A 32 kg battery, 270 × 228 mm, is lowered by hand into a tow tractor through an opening of 280 × 264 mm and must find its place without being seen; this part locates it on the floor plate. From the battery's centre, the floor has M6 threads 90 mm ahead and behind, 60 mm to each side. The battery stands on two lengthwise runners, 8 mm high and 24 mm wide, 89 mm to each side, and two 8 mm tie rods, which hold it down from above, rise 122 mm to each side. The hardest braking, 5 m/s², pushes it sideways or lengthwise with 160 N. The part itself has to go in through the same opening, tilted if need be; make 150 a year.

Locating the pack takes only a low rim, because the tie rods hold it down. I cut and bend the tray from 2 mm galvanised DX51D, which needs no paint.

The lips on all four sides lean out by 15°. At the lower edge of the pack's body they leave 1 mm of play. At their top, 32 mm up, they stand about 7 mm away, and a pack that comes down within that slides home by its own weight. Lengthwise the opening keeps it within 5 mm, but sideways it leaves 18 mm to each side, and the pack could land on a lip. So the tie rods must be screwed in after the tray and before the pack: they leave it only 4 mm to each side. Braking puts 160 N on a lip 216 mm wide, close to its bend, which stresses it by only about 10 MPa.

Each side lip is split by a 24 mm gap for the tie rod. Four 6.6 mm holes take button-head screws. Their heads are 3.3 mm high and stay under the pack's body, which the runners lift by 8 mm.

Over the lips the tray is about 288 mm long, more than the opening, so it goes in aslant.

The part in build123d (millimetres):

```python
"""Battery tray."""

import math
from build123d import *

CLEAR = {3: 3.4, 4: 4.5, 5: 5.5, 6: 6.6, 8: 9, 10: 11, 12: 13.5}


def cos(a):
    return math.cos(math.radians(a))


def tan(a):
    return math.tan(math.radians(a))


def grid(xs, ys):
    return [(x, y) for x in xs for y in ys]


def both(v):
    return -v, v


BATTERY = (270, 228, 232)
BATTERY_RUNNER = 8
TRAY_T, TRAY_LIP, TRAY_FLARE, TRAY_PLAY, TRAY_SCREWS = 2, 32, 15, 1, grid(both(90), both(60))


def holes(places, d, z=0):
    with Locations(*[(x, y, z) for x, y in places]):
        Hole(d / 2)


def bent_strip(corners, t, r):
    """The section of a bent sheet whose middle runs through these corners, with inside radius r."""
    with BuildSketch() as section:
        with BuildLine():
            FilletPolyline(*corners, radius=r + t / 2)
            offset(amount=t / 2, side=Side.BOTH)
        make_face()
        for end, inner in ((corners[0], corners[1]), (corners[-1], corners[-2])):  # square ends
            with Locations(Location(end, math.degrees(math.atan2(end[1] - inner[1], end[0] - inner[0])))):
                Rectangle(t, 1.2 * t, align=(Align.MIN, Align.CENTER), mode=Mode.SUBTRACT)
    return section.sketch


def tray_section(size):
    """The lips lean out, so that the pack slides to its place by its weight."""
    lip = lambda z: (size / 2 + TRAY_PLAY + TRAY_T / 2 / cos(TRAY_FLARE) + (z - TRAY_T - BATTERY_RUNNER) * tan(TRAY_FLARE), z)
    half = [lip(TRAY_T / 2), lip(TRAY_LIP)]
    return bent_strip([(-x, z) for x, z in half[::-1]] + half, TRAY_T, TRAY_T)


(x, y), rod = (v / 2 - 6 for v in BATTERY[:2]), 12
with BuildPart() as tray:
    extrude(Plane.XZ * tray_section(BATTERY[0]), y, both=True)
    for way in (-1, 1):  # the side lips leave room for the tie rods
        extrude(Plane.YZ.offset(way * rod) * tray_section(BATTERY[1]), x - rod, dir=(way, 0, 0))
    holes(TRAY_SCREWS, CLEAR[6])

result = tray.part
```
